A wire feeder's motor hangs on the back of an insulating plate, high on a robot's elbow. It needs a housing against spatter and knocks.

(x, z) in mm: x along the wire from the outlet end, z up from it. Depth is from the plate.
- Plate corners: (0, 38), (0, -32), (50, -96), (100, -96), (170, -24), (250, -24), (250, 38), rounded 5, 8, 8, 8, 10, 5 and 5 mm in turn.
- M3 threads, 6 mm deep: (7, 31), (12, -36), (95, -89), (243, -17), (243, 31).
- Gearbox: x = 47 to 115, z = -54 to 20, 40 mm deep. Motor barrel: 40 mm across at z = 6, up to x = 208, 41 mm deep.
- An M20 cable gland at (68, -72) faces away from the plate, with a 40 mm washer.
- A 3.2 mm lead enters at the plate, at (0, 0).
- Screws M3 x 8.
- 400 a year.

A deep box with screw pillars suits moulding, and flame-retardant PC-ABS stands stray spatter and insulates. The wall is 2.5 mm, and the sides have 1° of draft for a straight pull.

The rim follows the plate's outline, so the plate closes the box. The main floor is 45 mm deep, which clears the gearbox by 2.5 mm. The barrel would have only 1.5 mm there, so a raised crown 52 mm deep runs over it and leaves 8.5 mm. Round the gland the floor stays low and flat, with room for the 40 mm washer and a 20.4 mm hole. A 20 mm hole would give the gland's M20 thread no play.

Each screw sits at the bottom of a deep pocket, with 4 mm of plastic under its head. An M3 x 8 then reaches 4 mm into the plate. The pocket's wall forms a pillar down to the rim. The crown ends at x = 234, which covers the barrel and stays 5 mm clear of the two pockets at x = 243. If it ran on to x = 247, less than 0.4 mm of wall would be left beside them, too thin to mould, and the lower one would break 0.6 mm through the crown's side. A 5 mm notch in the rim lets the thin lead in. There is also a 4 mm hole at (140, -9).

The model, in CadQuery:

```python
"""Feeder cover. The plate's face is at y = -30, and depth runs from it toward -y."""

import cadquery as cq

DRAFT = 1
CLEAR = {2.5: 2.9, 3: 3.4, 4: 4.5, 5: 5.5, 6: 6.6, 8: 9, 10: 11, 12: 13.5, 16: 18}
FEED_BACK = -24
BACK_THICK = 6
FEEDER_OUTLINE = [(0, 38, 5), (0, -32, 8), (50, -96, 8), (100, -96, 8), (170, -24, 10), (250, -24, 5), (250, 38, 5)]
FEEDER_COVER_SCREWS = [(7, 31), (12, -36), (95, -89), (243, -17), (243, 31)]
FEEDER_CROWN = [(44, 4, 5), (58, -8, 8), (62, -32, 14), (98, -32, 14), (106, -20, 6), (234, -20, 4), (234, 35, 4), (118, 35, 4), (116, 17, 6), (54, 17, 8)]  # ends short of the screw pockets at x = 243
FEEDER_RIM, FEEDER_COVER_STEP, FEEDER_COVER_TOP, FEEDER_GLAND = FEED_BACK - BACK_THICK, -75, -82, (68, -72)


def outline(corners, inset=0):
    """A closed sketch through corners (a, b, radius), drawn in by inset."""
    wire = cq.Wire.makePolygon([cq.Vector(a, b, 0) for a, b, _ in corners], close=True)
    for a, b, radius in corners:
        corner = min(wire.Vertices(), key=lambda v: (v.Center() - cq.Vector(a, b, 0)).Length)
        wire = wire.fillet2D(radius, [corner])
    if inset:
        wire = wire.offset2D(-inset, "intersection")[0]
    return cq.Sketch().face(wire)


def prism(sketch, start, end):
    """Extrudes a sketch with draft from one level toward -y to another."""
    return cq.Workplane("XZ", origin=(0, start, 0)).placeSketch(sketch).extrude(start - end, taper=DRAFT)


def screw_pockets(diameter, end):
    """Drafted pockets over the screws, from the cover's top up to a level."""
    return (
        cq.Workplane("ZX", origin=(0, FEEDER_COVER_TOP, 0))
        .pushPoints([(b, a) for a, b in FEEDER_COVER_SCREWS])
        .circle(diameter / 2)
        .extrude(end - FEEDER_COVER_TOP, taper=0.7)
    )


skin = (
    prism(outline(FEEDER_OUTLINE), FEEDER_RIM, FEEDER_COVER_STEP)
    .faces("<Y").edges().fillet(1.5)
    .union(
        prism(outline(FEEDER_CROWN), FEEDER_COVER_STEP, FEEDER_COVER_TOP)
        .faces("<Y").edges().fillet(2)
    )
    .cut(screw_pockets(7.4, FEEDER_RIM - 4))
)

# for the 3.2 mm lead
lead = cq.Workplane("XZ", origin=(0, FEEDER_RIM, 0)).center(1.5, 0).rect(7, 5).extrude(5, taper=3)

room = (
    prism(outline(FEEDER_OUTLINE, 2.5), FEEDER_RIM, FEEDER_COVER_STEP + 2.5)
    .union(lead)
    .union(prism(outline(FEEDER_CROWN, 2.5), FEEDER_COVER_STEP + 2.5, FEEDER_COVER_TOP + 2.5))
    .cut(screw_pockets(12, FEEDER_RIM))
)

holes = (
    cq.Workplane("XZ", origin=(0, FEEDER_RIM, 0))
    .pushPoints(FEEDER_COVER_SCREWS).circle(CLEAR[3] / 2)
    .pushPoints([FEEDER_GLAND]).circle(20.4 / 2)
    .pushPoints([(140, -9)]).circle(4 / 2)
    .extrude(FEEDER_RIM - FEEDER_COVER_TOP)
)

result = skin.cut(room).cut(holes)
```
